Design the service door over the control cabinet on a painting robot's left side; 200 a year. The side leans in by 4°.

Measure forward from the rear seam and up from the floor. The opening's corners are (0, 494), (0, 852), (115, 1136), (192, 1136), (383, 1101), (414, 656), (204, 656) and (204, 494). The roof along the top is 2 mm sheet. A sensor hood fills the lower front corner; its corner at (204, 656) is rounded to 10 mm. Ahead of the front edge the body's 2 mm sheet turns in by 45°, and its inner corner reaches 1.4 mm back into the opening. Below 494 mm the side is open, so that the sensor can see. The hood's frame and the roof of that slot lie close behind the door and cover its edges there. A stop behind the rear seam catches the door at heights of 560 to 640 mm.

Two bought hinges sit on the front edge at heights of 738 and 1007 mm. Their pins lie 1.9 mm ahead of the opening's front edge and 4.5 mm outside the door's face. Each leaf takes two M4 screws, 14 mm behind the pin and 11 mm above and below its middle. A bought latch needs a 16 mm hole at (57, 732) and M4 screws 30 and 105 mm above it.

The door opens by 90° and keeps paint mist off the electronics.

The opening sets the outline, so the choices are the gaps, the stiffness and the threads. I leave 1.5 mm to the hood and rear seam, and nothing at the bottom, where the side is open. At the hinge edge 1.5 mm would be too little: the body's sheet reaches 1.4 mm into the gap, and powder coat fills the 0.1 mm that is left. The door's front edge therefore lies 3 mm behind the opening's, which leaves 1.6 mm beside that sheet. Along the top the door stays 3.5 mm below the roof's outer surface, which is the roof's 2 mm and a gap of 1.5 mm. Beside the hood the inner corner has a radius of 11.5 mm, so the gap stays even round it.

The sheet is 2 mm DC01, and the door weighs about 3 kg. A flat sheet this size would flex, so the two sloping upper edges are folded in by 14 mm. The folds stop 20 mm short of the corners, so they don't meet their neighbours. Beyond their ends the edge lies 4 mm lower, which widens the gap to 5.5 mm there.

Sheet of 2 mm holds fewer than three turns of M4. The hinge screws therefore get 6 mm holes for pressed-in rivet bushes. The latch needs only plain holes. The door is laser-cut, bent and powder coated.

Paint mist would drift in through the gaps at the hinge edge, the top and the rear seam, which are 1.5 to 5.5 mm wide. A self-adhesive foam strip therefore runs along the hinge edge and the top, 10 mm wide and 3 mm thick. On the folds the strip lies flat, and the roof squeezes it to between 1.7 and 2.4 mm, for the folds drop inward with the door's lean. Elsewhere it sits on the door's inside and stands out far enough to touch the body. It ends at a height of 675 mm, just above the hood's frame, and is cut away round the rivet bushes. At the rear seam a strip on the inside would catch behind the body's sheet when the door opens. There a self-adhesive rubber lip seal goes on the door's outside and laps 10 mm over the seam onto the body, which lies flush with the door. Both seals are stuck on after powder coating.

The model, in OpenSCAD:

```openscad
// Door left, in the robot's coordinates: z is up from the floor, forward is -y, and the rear seam lies at y = 85.

$fn = 96;

SHEET = 2;  // inside bend radius the same
CLEAR_4 = 4.5;  // ISO 273 medium
RIVET_BUSH_4 = 6;  // the hole in the sheet
BASE_TOP = 400;
// the robot's half width at BASE_TOP, its lean of 4 degrees, and its corners' chamfer
BODY_HALF = 372;
LEAN = 0.07;
CHAMFER = 25;
LIP_Z = 1097;
CABINET_TOP = 1136;
DECK_Z = 850;
COLUMN_FRONT = -107;
RIDGE_Y = -30;
SEAM_Y = 85;
GAP = 1.5;
HINGE_GAP = 3;  // the body's sheet reaches 1.4 mm back into the gap at the hinge edge
SLOT_TOP = 494;
HOOD_TOP = 656;
HOOD_Y = -119;
HOOD_CORNER = 10;
HINGE_H = 4.5;
HINGE_ZS = [738, 1007];
LATCH_Y = 28;
LATCH_Z = 732;
LEAF_SCREWS = [for (s = [-1, 1]) [14, s * 11]];
LATCH_SCREWS = [30, 105];
FLANGE_WIDTH = 14;
FLANGE_INSET = 20;

eps = 0.1;
slope = sqrt(1 + LEAN * LEAN);  // length along the side per mm of height
bend = 2 * SHEET;  // outside bend radius

function half(z) = BODY_HALF - LEAN * (z - BASE_TOP);
function top_z(y) = CABINET_TOP - (CABINET_TOP - LIP_Z) * (COLUMN_FRONT - y) / (COLUMN_FRONT + half(LIP_Z));
function edge(z) = [CHAMFER + HINGE_GAP - half(z), z];

// A point of the robot's side, laid flat: x is forward, y is up the slope.
function side_point(p) = [-p[0], (p[1] - BASE_TOP) * slope];

rear = SEAM_Y - GAP;
top = CABINET_TOP - SHEET - GAP;
drop = SHEET + GAP;
lip_y = edge(LIP_Z)[0];

face = [for (p = [
    edge(HOOD_TOP + GAP),
    [HOOD_Y + GAP, HOOD_TOP + GAP],
    [HOOD_Y + GAP, SLOT_TOP],
    [rear, SLOT_TOP],
    [rear, DECK_Z - 4],
    [RIDGE_Y - 2.5, top],
    [COLUMN_FRONT, top],
    [lip_y, top_z(lip_y) - drop]
]) side_point(p)];
folds = [[face[4], face[5]], [face[6], face[7]]];

// Puts x along the line from a to b, with the sheet at -y.
module along(a, b) {
    translate(a) rotate(atan2(b[1] - a[1], b[0] - a[0])) children();
}

// Bend and flange, along the edge from a to b.
module flange(a, b, width, inset) {
    along(a, b)
        translate([inset, 0, 0])
            rotate([90, 0, 90])
                linear_extrude(norm(b - a) - 2 * inset)
                    polygon([
                        [-bend - eps, 0],
                        for (a = [90:-5:0]) [bend * cos(a) - bend, bend * sin(a) - bend],
                        [0, -width],
                        [-SHEET, -width],
                        for (a = [0:5:90]) [SHEET * cos(a) - bend, SHEET * sin(a) - bend],
                        [-bend - eps, -SHEET]
                    ]);
}

// The screw holes of the door's leaf; its pin stands HINGE_H off both the side and the chamfer.
module hinge_holes(z) {
    angle = acos((1 + 2 * LEAN * LEAN) / (slope * sqrt(2 + 4 * LEAN * LEAN)));
    pin = HINGE_H * tan(angle / 2);
    translate(side_point([CHAMFER - half(z), z]))
        rotate(atan(LEAN / slope))
            for (p = LEAF_SCREWS)
                translate([pin - p[0], p[1]]) circle(d = RIVET_BUSH_4);
}

module latch_holes() {
    translate(side_point([LATCH_Y, LATCH_Z])) {
        circle(d = 16);
        for (y = LATCH_SCREWS)
            translate([0, y]) circle(d = CLEAR_4);
    }
}

module outline() {
    difference() {
        // rounds the inner corner over the hood
        offset(r = -(HOOD_CORNER + GAP)) offset(delta = HOOD_CORNER + GAP)
            polygon(face);
        // room for the bends
        for (f = folds)
            along(f[0], f[1])
                translate([-50, -bend]) square([norm(f[1] - f[0]) + 100, 50]);
        for (z = HINGE_ZS) hinge_holes(z);
        latch_holes();
    }
}

module door() {  // its seals are left undrawn
    translate([0, 0, -SHEET]) linear_extrude(SHEET) outline();
    for (f = folds) flange(f[0], f[1], FLANGE_WIDTH, FLANGE_INSET);
}

translate([-BODY_HALF, 0, BASE_TOP])
    rotate([0, atan(LEAN), 0])
        rotate([90, 0, -90])
            door();
```
